At the back of a robot joint a cable tube turns at up to 30 rpm. We need the piece that steadies its tail and holds the read head of an absolute encoder true to it.

The tube runs in a 20 × 27 × 4 mm bearing. The read head is Ø42 with three M2.5 threads on Ø36, and it sits on the motor's side of the bearing. Your piece is screwed to three M3 standoffs on Ø74, 120° apart and in line with the encoder's threads. The standoffs may be up to 0.2 mm out of place.

Plugs stand on the circuit board between the standoffs and must stay within reach of fingers from behind. Leads cross 8 mm behind the standoffs' faces, on their way out between two of the standoffs. Loads are only the tube's own weight and the drag of its leads. Two joints per arm use it: 300 a year.

Encoder and bearing must share one centre, so one piece carries both seats, bored in one set-up. The bearing is pressed into Ø26.98, 4 mm deep, against a 1 mm lip with a Ø24.5 hole. The read head sits in a Ø42 recess 1 mm deep.

That adds up to 6 mm of thickness, which stays 2 mm clear of the leads. The screws' heads stand 2.5 and 3 mm out of its back, so the leads have to pass beside them: between two arms they do, about 1 mm from the nearest head. 6061 plate is easy to bore, and the load is trifling.

The outline is laser cut: a Ø46 ring with three arms, each 8 mm wide, out to the standoffs. The gaps between the arms leave the plugs open to fingers.

The M3 holes are 3.4 mm, so the piece can shift 0.2 mm each way. The tube's bearing centres it first, and then the screws are tightened. The standoffs' errors therefore don't reach the encoder. Three 2.9 mm holes take the encoder's screws.

CAD program (FreeCAD, mm):

```python
"""Arm retainer. z = 0 is the joint's front face: the standoffs' faces are at z = -112.5, and +z looks to the motor."""

import FreeCAD as App
import Part
from FreeCAD import Vector
from math import asin, cos, degrees, radians, sin, sqrt

TIGHT = 0.02  # interference of a press fit
LEAD_IN = 0.3
OUTPUT_Z = 2  # the reducer's output face stands this far out of its housing
BOARD_T = 2
BEARING_W = 7
WASHER_H = 2
POSTS = (18, 10)
RETAINER_T = 6
ENCODER_PILOT = 1
TUBE_BEARING_W = 4

body = (90, 7, 34)  # diameter, length behind the flange, output face before it
tube = (22, 3, 27)  # cable tube: diameter, wall, outside of its bearing
motor = (85, 23, 5.5, 63, 51)  # stator diameter, stack, end winding, stator bore, rotor bore
posts = 37  # radius of the standoffs
encoder = 42
small = 3  # thread of the small screws

seat = OUTPUT_Z - body[2]
body_end = seat - body[1]
input_end = body_end - 3
stack_top = input_end - 4
stack_end = stack_top - motor[1]
bearing_top = stack_end - 3
lip = bearing_top - BEARING_W - WASHER_H
web = lip - 1.5
board_z = web - POSTS[0]
plate_z = board_z - BOARD_T - POSTS[1]
encoder_z = plate_z - ENCODER_PILOT
tube_end = plate_z - RETAINER_T

THREADS = {2.5: (0.45, 2.9, 4.5, 5.5), 3: (0.5, 3.4, 5.5, 6.72)}
Z = Vector(0, 0, 1)


def polar(r, angle, z=0):
    return Vector(r * cos(radians(angle)), r * sin(radians(angle)), z)


def circle(r, count, start=0, z=0):
    return [polar(r, start + 360 * k / count, z) for k in range(count)]


def rod(start, way, d, length):
    return Part.makeCylinder(d / 2, length, start, way)


def lead_in(at, out, d, size=LEAD_IN):
    """Chamfers the mouth of a bore."""
    return Part.makeCone(d / 2 - 0.5, d / 2 + size + 0.5, size + 1, at - out * (size + 0.5), out)


def clearance(at, along, m, depth):
    return rod(at - along, along, THREADS[m][1], depth + 2)


def retainer_outline():
    """A disc with three round-ended arms, their inner corners rounded."""
    r, half, fillet = encoder / 2 + 2, 4, 4.5
    y = half + fillet
    x = sqrt((r + fillet) ** 2 - y ** 2)
    turn = degrees(asin(y / (r + fillet)))
    centre = Vector(x, y, 0)
    on_disc, on_arm = polar(r, turn), Vector(x, half, 0)
    middle = centre + (on_disc + on_arm - centre * 2).normalize() * fillet

    def below(p):
        return Vector(p.x, -p.y, 0)

    arm = [
        Part.Arc(below(on_disc), below(middle), below(on_arm)),
        Part.LineSegment(below(on_arm), Vector(posts, -half, 0)),
        Part.Arc(Vector(posts, -half, 0), Vector(posts + half, 0, 0), Vector(posts, half, 0)),
        Part.LineSegment(Vector(posts, half, 0), on_arm),
        Part.Arc(on_arm, middle, on_disc),
        Part.Arc(on_disc, polar(r, 60), polar(r, 120 - turn)),
    ]
    edges = [e.toShape().rotated(Vector(0, 0, 0), Z, angle) for angle in (60, 180, 300) for e in arm]
    return Part.Face(Part.Wire(edges))


def retainer_bores():
    """For the encoder and for the bearing, and the hole in the lip: (diameter, z of the floor)."""
    return [(encoder, encoder_z), (tube[2] - TIGHT, encoder_z - TUBE_BEARING_W), (tube[2] - 2.5, tube_end)]


def retainer_holes():
    return ([clearance(p, Z, small, RETAINER_T) for p in circle(posts, 3, 60, tube_end)]
            + [clearance(p, Z, 2.5, RETAINER_T) for p in circle(encoder / 2 - 3, 3, 60, tube_end)])


retainer = retainer_outline().translated(Z * tube_end).extrude(Z * RETAINER_T)
for d, floor in retainer_bores():
    retainer = retainer.cut(rod(Z * floor, Z, d, RETAINER_T))
retainer = retainer.cut(lead_in(Z * encoder_z, Z, retainer_bores()[1][0]))
for hole in retainer_holes():
    retainer = retainer.cut(hole)

result = retainer.removeSplitter()
Part.show(result)
```
